Crews want to add a small module, such as an identification beacon, beside the rear left arm of a quadcopter. Give them a place to screw it down.

From the craft's centre, x left and y rearward: the bracket lies on the main plate's top face and shares an existing M2 screw at (21.5, 15.3). The arm's front edge runs from about (31, 16) to (56, 38). The main plate's upper edges have a 0.4 mm bevel. The module's M2 screw goes through at (44.6, 25.3), just ahead of that edge, so that a nut can go on from below.

A propeller sweeps 13 mm above the main plate, so keep the bracket under 4 mm high. Someone will press on it with a finger, say 20 N. 300 a year.

The bracket is a flat arm from the shared screw to the module's hole, routed from 2.5 mm phenolic laminate. That leaves over 10 mm under the propeller for the module.

One screw holds it, so a finger's push must not rest on that screw alone. The bracket's rear corner therefore reaches about 1 mm over the drone's arm and rests there, on the 0.6 mm or so that lies inside the arm's bevel. Even without that support, 20 N at the module's hole gives 20 x 13.6 mm = 272 N mm at the main plate's edge. The strip is 5.2 mm wide there, so the bending stress is about 50 MPa. The hole lies 9.4 mm behind the strip's middle, and that twist of 188 N mm raises the peak to about 60 MPa. The worst place for a finger is the outer front corner, 21 mm from the main plate's edge: 20 x 21 mm = 420 N mm, or about 78 MPa. Phenolic laminate breaks at roughly 100 MPa in bending, so the strip holds, but with only about 1.3 times in hand.

The module's hole lies 2.2 mm outside the arm's edge, which lets the screw pass and leaves just enough for a 4 mm nut with a flat towards the arm. Both holes are 2.2 mm. A window lightens the outer end, and its 0.8 mm corners suit a 1.5 mm cutter.

CAD program (build123d, mm):

```python
"""Rear bracket."""

import math
from build123d import *

M2_CLEAR = 2.2
BRACKET_T = 2.5
CAGE_X, CAGE_Y = 21.5, 15.3
REAR_BRACKET = [(18.3, 12.3, 2.5), (31, 13.3, 5), (44, 13.3, 1), (45.5, 16.3, 1.2), (49, 16.3, 1.2), (50, 14.3, 0.5), (52.8, 15.8, 1), (51.5, 24, 4),
                (49, 28, 2), (42.5, 28.3, 2), (39, 20.5, 2), (33, 18.5, 4), (18.3, 18.5, 2.5)]
REAR_BRACKET_WINDOW = [(41.5, 19.3, 0.8), (50, 18.3, 0.9), (49, 25.8, 0.8), (46.3, 22, 1.5)]
BRACKET_HOLES = (43.4, -31), (44.6, 25.3)  # M2; only the second is in this bracket


def face_up(edges):
    face = Face(Wire(edges))
    return face if face.normal_at().Z > 0 else -face


def outline(corners):
    """A face bounded by straight lines and corner arcs."""
    ends, edges = [], []
    for k, (x, y, r) in enumerate(corners):
        p = Vector(x, y)
        a, b = ((Vector(*corners[j][:2]) - p).normalized() for j in (k - 1, (k + 1) % len(corners)))
        half = math.acos(a.dot(b)) / 2
        ends.append((p + a * (r / math.tan(half)), p + (a + b).normalized() * (r / math.sin(half) - r), p + b * (r / math.tan(half))))
    for k, (start, middle, end) in enumerate(ends):
        if corners[k][2]:
            edges.append(Edge.make_three_point_arc(start, middle, end))
        edges.append(Edge.make_line(end, ends[(k + 1) % len(ends)][0]))
    return face_up(edges)


with BuildPart() as bracket:
    with BuildSketch():
        add(outline(REAR_BRACKET))
        add(outline(REAR_BRACKET_WINDOW), mode=Mode.SUBTRACT)
    extrude(amount=BRACKET_T)
    with Locations((CAGE_X, CAGE_Y), BRACKET_HOLES[1]):
        Hole(M2_CLEAR / 2)

result = bracket.part
```
